- Rear half of the display housing on an exercise machine.
- Datum: middle of the joint with the front half; y up, z to the rear. Outline there: 184 x 220 mm, corners 14 mm.
- Front half: screw posts at (±60, -86) and (±70, 96).
- Behind: a flat steel plate at z = 28, with 4.5 mm holes at (±45, -75) and (±45, -8). Leads enter at (0, -43) through a bush 24 mm across.
- Circuit board: rear face 4.9 mm in front of the joint. Keys in two rows, 11.5 mm above and below y = -47, and in columns 28 mm apart about the middle, are pressed by thumb.
- Opening for a USB type A socket on the user's right at y = 3, reaching 2.6 mm behind the joint.
- A sliding bar, 55 x 4 mm, runs up the back to hold a tablet, clamped by an M5 thumb screw at (0, 82). The tablet stands on the housing's top edge.
- Sweat. 2,000 a year.

With so many posts, guides and openings on one shell, moulding is the only sensible way; ABS takes screws well and keeps a good surface. The wall is 2.5 mm, and the sides lean in so that the part leaves the tool.

Screws for the front half sit in 9 mm pockets sunk from the rear, so short screws reach through the 28 mm depth. Four posts behind take the screws from the steel plate, and a fifth, 11 mm across, holds a threaded insert, since a thumb screw used often would strip plastic.

Two slim posts at x = ±42 reach forward to the board between the key columns. Without them a thumb would bend the board.

On the back, two ribs 3 mm high guide the tablet bar with about half a millimetre of play. A lip, 120 mm wide and 8 mm high, stands on the top edge and keeps the tablet from sliding forward. A 25 mm hole clears the lead bush, and a notch in the rim forms half of the USB opening.

CAD program (FreeCAD, mm):

```python
"""Console back."""

from math import radians, tan
import FreeCAD as App
import Part
from FreeCAD import Vector

SIDES = 1, -1
MAST_WIRE = (85, 275)
WIRE_HOLE = 20
WIRE_BUSH = (16.5, WIRE_HOLE + 0.08, 9, 24, 2)
WALL = 3
POCKET_D, POST_D, PILOT = 9, 13.5, 3.4  # screw posts
CONSOLE_AT = 318
CONSOLE_WALL = 2.5
CONSOLE_BACK = 28
CONSOLE = (184, 220, 14)  # length, width, corner radius
CONSOLE_WIRE = (0, MAST_WIRE[1] - CONSOLE_AT)
KEYS_Y = -47
KEY_PITCH = (28, 23)
BOARD_Z = 4.9
USB_Y = 3
CASE_SCREWS = [(-60, -86), (60, -86), (-70, 96), (70, 96)]
MOUNT_SCREWS = [(x, y) for x in (-45, 45) for y in (-75, -8)]
TABLET_BAR = (4, 55)
TABLET_SCREW = (0, 82)
TABLET_LIP = (120, 8)


def rectangle(x, y, z, length, width):
    """A rectangular wire centred on x, y."""
    dx, dy = length / 2, width / 2
    corners = [(-dx, -dy), (dx, -dy), (dx, dy), (-dx, dy), (-dx, -dy)]
    return Part.makePolygon([Vector(x + cx, y + cy, z) for cx, cy in corners])


def rounded_rectangle(length, width, radius, z):
    """A rectangular wire with round corners, centred on the z axis."""
    x, y = length / 2 - radius, width / 2 - radius
    centres = [(x, y), (-x, y), (-x, -y), (x, -y)]
    arcs = [
        Part.makeCircle(radius, Vector(cx, cy, z), Vector(0, 0, 1), 90 * i, 90 * (i + 1))
        for i, (cx, cy) in enumerate(centres)
    ]
    edges = []
    for i, arc in enumerate(arcs):
        following = arcs[(i + 1) % 4]
        edges += [arc, Part.makeLine(arc.Vertexes[-1].Point, following.Vertexes[0].Point)]
    return Part.Wire(edges)


def block(places, length, width, z0, z1, draft=3):
    """Boxes that narrow from z0 to z1."""
    narrowing = 2 * (z1 - z0) * tan(radians(draft))
    return [
        Part.makeLoft(
            [
                rectangle(x, y, z0, length, width),
                rectangle(x, y, z1, length - narrowing, width - narrowing),
            ],
            True,
            True,
        )
        for x, y in places
    ]


def post(places, d, z0, z1):
    """Drafted posts or core pins, of diameter d at their tip z0."""
    height = z1 - z0
    return [
        Part.makeCone(d / 2, d / 2 + height * tan(radians(0.6)), height, Vector(x, y, z0))
        for x, y in places
    ]


def console_back_body(wall=0):
    """A moulded body, lofted through its levels; with wall, the room inside it."""
    length, width, radius = CONSOLE
    levels = [
        (-wall, wall),
        (CONSOLE_BACK - 12 - wall / 2, 1 + wall),
        (CONSOLE_BACK - wall, 12 + 0.4 * wall),
    ]
    sections = [
        rounded_rectangle(length - 2 * inset, width - 2 * inset, max(radius - inset, 2), z)
        for z, inset in levels
    ]
    return Part.makeLoft(sections, True, True)


# shell with the opening for a USB type A socket
shell = (
    console_back_body()
    .cut(console_back_body(CONSOLE_WALL))
    .cut(block([(-CONSOLE[0] / 2, USB_Y)], 16, 15.6, -1, 2.6))
)

# posts inside the skin
room = console_back_body(CONSOLE_WALL / 2)
case_posts = [room.common(p) for p in post(CASE_SCREWS, POST_D, 0, CONSOLE_BACK + 1)]
shell = (
    shell.fuse(case_posts)
    .fuse(post(MOUNT_SCREWS, 8.5, CONSOLE_BACK - 14, CONSOLE_BACK - 1))
    .fuse(post([TABLET_SCREW], 11, CONSOLE_BACK - 12, CONSOLE_BACK - 1))
)

# guides for the tablet holder
guides = [(s * (TABLET_BAR[1] / 2 + 1.2), 65) for s in SIDES]
shell = shell.fuse(block(guides, 1.8, 60, CONSOLE_BACK - 1, CONSOLE_BACK + 3, 1))

# the tablet stands behind this lip
lip = (0, CONSOLE[1] / 2 + TABLET_LIP[1] / 2 - 1)
shell = shell.fuse(block([lip], TABLET_LIP[0], TABLET_LIP[1] + 2, 0, CONSOLE_WALL))

# these back the board under the keys
key_posts = [(s * KEY_PITCH[0] / 2 * 3, KEYS_Y) for s in SIDES]
shell = shell.fuse(post(key_posts, 3.5, -BOARD_Z, CONSOLE_BACK - 1)).removeSplitter()

# screw pockets and holes, pilots and the wire hole
result = (
    shell.cut(post(CASE_SCREWS, POCKET_D, WALL, CONSOLE_BACK + 1))
    .cut(post(CASE_SCREWS, 3.2, -0.1, WALL + 1))
    .cut(post(MOUNT_SCREWS, PILOT, CONSOLE_BACK - 14.1, CONSOLE_BACK + 1))
    .cut(Part.makeCylinder(6 / 2, 11, Vector(*TABLET_SCREW, CONSOLE_BACK - 10)))
    .cut(post([CONSOLE_WIRE], WIRE_BUSH[3] + 1, CONSOLE_BACK - 4, CONSOLE_BACK + 1))
    .removeSplitter()
)
Part.show(result)
```
